Job: the top beam of a stacker's moving mast. A ram pushes it up from below, and it lifts two chain sheaves and both uprights. Datum: fork face (x, rearwards) and centre line (y, rightwards seen from behind).

- Ram: axis at (122, 0), with a 20 mm pin that needs 1 mm of play all round. Up to 39.3 kN.
- Sheave lugs underneath, 15 mm thick and 60 mm long: centred on x 112, at y ±157.5 and ±228.5. Each pair pulls down with 19 kN at y ±200.
- Uprights: channels with their backs at y ±340. M8 threads at x 71 and 171, y ±333; 6 mm dowels at (121, ±334).
- Measuring wire's M6 eye, from below: (168, 100).

A fixed bridge stands behind at x 206, and fingers need 25 mm there. In front, a camera passes at x 44, within y ±42, and fingers need 25 mm there too. The beam must come off for repairs. 400 a year.

The beam bends over the ram. With 19 kN at 200 mm on each side and the uprights' weight, the middle sees about 4.0 kN m.

The finger gap ends the beam at x 181. I start it at x 60, so it is 121 mm wide.

A straight front edge leaves 16 mm to the camera, 9 mm less than fingers need, so the passing camera can trap one. Between y -70 and 70 I therefore cut the edge back to x 69, which leaves 25 mm. The beam is 112 mm wide there. Less the 22 mm hole for the ram's pin, 90 × 40 mm of steel sees about 167 MPa. S355 suits that, and it welds well to the lugs.

A flame-cut plate 40 mm thick gives the whole shape, 688 mm long with 12 mm corners. The holes are then drilled, and the dowel holes reamed. Four 9 mm holes take the screws, so the beam lifts off. The two dowels set the uprights' spacing each time it goes back. The wire's eye gets a blind M6 thread. Top and bottom edges are brushed.

The part in FreeCAD (millimetres):

```python
"""Crown."""

import FreeCAD as App
import Part
from FreeCAD import Vector

SIDES = (-1, 1)  # left (towards -y) and right, seen from behind
PITCH = {3: 0.5, 4: 0.7, 5: 0.8, 6: 1, 8: 1.25, 10: 1.5, 12: 1.75, 16: 2}  # ISO 261, coarse
CLEAR = {3: 3.4, 4: 4.5, 5: 5.5, 6: 6.6, 8: 9, 10: 11, 12: 13.5, 16: 17.5}  # ISO 273, medium
EDGE_BREAK = 0.3  # on the cut edges that a hand or a tied cable meets: large pieces are brushed at the bench, small ones are tumbled and drawn square
FINGER_GAP = 25  # between the crown and all that it passes, ISO 13854
WALL_X = 200
WALL_T = 6
WALL_FACE = WALL_X + WALL_T
CHANNEL_W, CHANNEL_T = 114, 12
INNER_X = 121
INNER_Y = 340
CROWN_T = 40
CROWN_X = (60, WALL_FACE - FINGER_GAP)
CROWN_Y = 344
CROWN_R = 12
CAMERA_BACK = 44  # the camera passes in front, within 42 mm of the centre line
CROWN_CUT = [(CROWN_X[0], 79), (CAMERA_BACK + FINGER_GAP, 70), (CAMERA_BACK + FINGER_GAP, -70), (CROWN_X[0], -79)]  # keeps the finger gap to the camera; its ends slant at 45 degrees
CROWN_INSET = 7  # its screws stand in the corners of the channels
CROWN_DOWEL = (6, 24)  # one in each web sets the inner mast's width
HEIGHT_ENCODER = (168, 100)
RAM_X = 122
RAM_PIN_HOLE = 22
Z = Vector(0, 0, 1)


def holes(body, d, depth, places, way=-Z):
    """Holes from each place, drilled one way."""
    return body.cut([Part.makeCylinder(d / 2, depth, Vector(*place), way) for place in places])


def tapped(body, d, depth, places, way=-Z):
    """Blind threads, drilled three pitches deeper."""
    body = holes(body, d, depth, places, way)
    return holes(body, d - PITCH[d], depth + 3 * PITCH[d], places, way)


def break_edges(sheet, size):
    """Chamfers outline and openings on both faces of a flat sheet, but not its round holes; 0 leaves it as cut."""
    if not size:
        return sheet
    rim = [e for e in sheet.Edges if e.BoundBox.ZLength < 0.01 and not e.isClosed()]
    return sheet.makeChamfer(size, rim)


CROWN_SCREWS = [(INNER_X + i * (CHANNEL_W / 2 - CROWN_INSET), j * (INNER_Y - CROWN_INSET)) for j in SIDES for i in SIDES]
CROWN_DOWELS = [(INNER_X, side * (INNER_Y - CHANNEL_T / 2)) for side in SIDES]
edge = EDGE_BREAK

points = [
    (CROWN_X[0], -CROWN_Y),
    (CROWN_X[1], -CROWN_Y),
    (CROWN_X[1], CROWN_Y),
    (CROWN_X[0], CROWN_Y),
    *CROWN_CUT,
]
profile = Part.makePolygon([Vector(x, y, 0) for x, y in [*points, points[0]]])
crown = Part.Face(profile).extrude(Z * CROWN_T)
crown = crown.makeFillet(CROWN_R, [e for e in crown.Edges if e.BoundBox.ZLength > CROWN_T / 2])

crown = holes(crown, CLEAR[8], CROWN_T, [(x, y, CROWN_T) for x, y in CROWN_SCREWS])
crown = holes(crown, CROWN_DOWEL[0], CROWN_T, [(x, y, CROWN_T) for x, y in CROWN_DOWELS])
crown = holes(crown, RAM_PIN_HOLE, CROWN_T, [(RAM_X, 0, CROWN_T)])
crown = tapped(crown, 6, 12, [(*HEIGHT_ENCODER, 0)], Z)  # eye for the measuring wire
crown = break_edges(crown, edge)

result = crown
Part.show(result)
```
